Design the upright that holds the top of the brush deck's lifting actuator in a cleaning robot. Distances run forward from the axle, left from the centre line and up from the floor.

The actuator hangs from an eye at 133 forward, 428 up, on the centre line. Two 4 mm steel lugs, 24 mm high and 8.5 mm to each side of it, reach back 28 mm from the eye to your part. The pull is 750 N in use and 1,000 N at stall, nearly straight down. The actuator's 36 mm motor hangs beside it, 38 mm to the left; with the deck raised, its lower end swings back to 105.6 forward at a height of 298.

Your part stands on a mild steel base plate at 262. The battery ends at 100 forward, and a water tank starts at 159. The space is damp. Quantity: 300 a year.

The lugs reach back to 105 mm and the battery ends at 100, so the wall has 5 mm. A 3 mm sheet of S235 fits, with 2 mm left to the battery. It is 180 mm high, which just covers the lugs.

The stall load acts 29.5 mm from the middle of the sheet: 1,000 × 29.5 = 29.5 N m. It enters by two lugs that are 25 mm wide over all. If it spreads at 45 degrees down their 24 mm, 73 mm of the sheet carry it just under them: 29,500 / 109.5 = 269 MPa, so at a stall the faces of the sheet yield there. It still holds, since the full section gives way only at 235 × 73 × 3² / 4 = 38,600 N mm, 1.3 times the load. At the 750 N of use it sees 202 MPa. Both sides are bent forward into 24 mm flanges. Even without them, the flat beside the window, 164 mm wide, would see 29,500 / 246 = 120 MPa of its 235.

That window, 36 × 70 mm, is there for the motor, which would otherwise pass within 0.6 mm of the sheet, less than welding can promise. The part is laser-cut and bent, welded to the base plate, and coated with it.

The model, in build123d:

```python
"""Front bulkhead."""

import math
from build123d import *

SIDES = (-1, 1)  # right, left
X, Y, Z = Vector(1, 0, 0), Vector(0, 1, 0), Vector(0, 0, 1)
BASE_Z, BASE_T = 258, 4
BASE_TOP = BASE_Z + BASE_T
POST_T = 3
FRONT_WALL_X = 102
FRONT_WALL_HALF = 100
ACTUATOR_Z = 428


def outline(points, radius=0, inset=0):
    """A face through corners (u, v) or (u, v, radius), counter-clockwise, drawn in by inset."""
    corners, edges = [Vector(p[:2]) for p in points], []
    ends = []
    for k, p in enumerate(points):
        a, b = (corners[k] - corners[k - 1]).normalized(), (corners[(k + 1) % len(points)] - corners[k]).normalized()
        left_a, left_b, bend = Z.cross(a), Z.cross(b), math.atan2(a.cross(b).Z, a.dot(b))
        corner = corners[k] + (left_a + left_b) * (inset / (1 + left_a.dot(left_b)))
        r = p[2] if len(p) > 2 else radius
        r = max(r - math.copysign(1, bend) * inset, 0) if r and abs(bend) > 1e-6 else 0
        back = r * math.tan(abs(bend) / 2)
        ends.append((corner - a * back, corner + b * back))
        if r:
            edges.append(Edge.make_tangent_arc(ends[-1][0], a, ends[-1][1]))
    edges += [Edge.make_line(p[1], q[0]) for p, q in zip(ends, ends[1:] + ends[:1]) if (p[1] - q[0]).length > 1e-6]
    face = Face(Wire(edges))
    return face if face.normal_at().Z > 0 else -face


def oblong(length, width, radius=0, at=(0, 0)):
    return outline([(at[0] + u * length / 2, at[1] + v * width / 2) for u, v in ((-1, -1), (1, -1), (1, 1), (-1, 1))], radius)


def prism(plane, face, low, high):
    return Solid.extrude(plane.offset(low) * face, plane.z_dir * (high - low))


def fold(plane, width, t, angle, face=None, radius=None):
    """Bends the sheet in hand across the plane's y axis, up for a positive angle, on an inside radius of t unless given, and adds the flange. Gives the flange's plane."""
    radius = radius or t
    hinge = Axis(plane.from_local_coords((0, 0, t + radius if angle > 0 else -radius)), plane.y_dir * -math.copysign(1, angle))
    end = Face(Wire.make_polygon([plane.from_local_coords((0, v * width / 2, w)) for v, w in ((-1, 0), (1, 0), (1, t), (-1, t))]))
    add(Solid.revolve(end, abs(angle), hinge))
    turned = lambda v: v.rotate(Axis((0, 0, 0), hinge.direction), abs(angle))
    after = Plane(hinge.position + turned(plane.origin - hinge.position), turned(plane.x_dir), turned(plane.z_dir))
    if face:
        extrude(after * face, t, after.z_dir)
    return after


def tongue(length, width, radius=0):
    """A flange that starts at its bend."""
    return outline([(0, -width / 2), (length, -width / 2, radius), (length, width / 2, radius), (0, width / 2)])


t, height = POST_T, 180
with BuildPart() as piece:
    extrude(Plane.YZ.offset(FRONT_WALL_X) * oblong(2 * FRONT_WALL_HALF, height, 0, (0, BASE_TOP + height / 2)), t)
    for s in SIDES:
        fold(Plane((FRONT_WALL_X, s * FRONT_WALL_HALF, BASE_TOP + height / 2), Y * s, X), height, t, 90, tongue(24, height))
    add(prism(Plane.YZ.offset(FRONT_WALL_X), oblong(36, 70, 8, (38, ACTUATOR_Z - 110)), 0, t), mode=Mode.SUBTRACT)  # room behind the actuator's motor, which swings back to 0.6 in front of the sheet

result = piece.part
```
